People near a robot arm must see from all sides whether it is live. An LED strip is wound round the arm's foot, and this part covers it and spreads its light. Heights are from the foot's underside.

- The foot's neck is 187 mm across and ends at 95 mm, open at the top during assembly.
- Below, a ledge at 66 mm reaches out to 196 mm across, less at six notches that end 96 mm from the axis.
- Above, a rubber band begins at 80 mm and is 190.6 mm across.
- The strip, 3 W, lies in a groove in the neck from 68 to 76 mm.
- It must withstand knocks from cartons, dust, and 0 to 40 °C.
- 400 are needed each year.

Knocks and light together point to polycarbonate. The ring is plain and only 400 are needed, so it is turned and parted off, without a mould.

It fills the height between ledge and band, 66 to 80 mm, and so covers the strip's groove by 2 mm below and 4 mm above. The bore is 187.1 mm, which leaves 0.05 mm a side on the neck. A 0.5 mm chamfer at its lower edge helps it slide down from above.

At 192 mm outside, the wall is about 2.5 mm. The ring stands 0.7 mm proud of the band, so it can be seen from the side, and up to 2 mm inside the ledge's edge, which guards it from below. It has no screw holes, which would show as dark spots; it is glued to the foot.

CAD program (FreeCAD, mm):

```python
"""Light ring."""

import FreeCAD as App
import Part
from FreeCAD import Vector

BAND = 1.5

PORT_190_R = 95
PORT_190_BAND = 15
FOOT_H = 95
LIGHT_Z = 66
LIGHT_R = 96


def half(points):
    """The half section of a round piece, to be revolved about z."""
    corners = [Vector(x, 0, z) for x, z in points]
    return Part.Face(Part.makePolygon(corners + corners[:1]))


def light_ring_outline():
    bore, top = PORT_190_R - BAND + 0.05, FOOT_H - PORT_190_BAND
    return [(bore + 0.5, LIGHT_Z), (LIGHT_R, LIGHT_Z), (LIGHT_R, top), (bore, top), (bore, LIGHT_Z + 0.5)]


outline = light_ring_outline()

result = half(outline).revolve(Vector(0, 0, 0), Vector(0, 0, 1), 360)
Part.show(result)
```
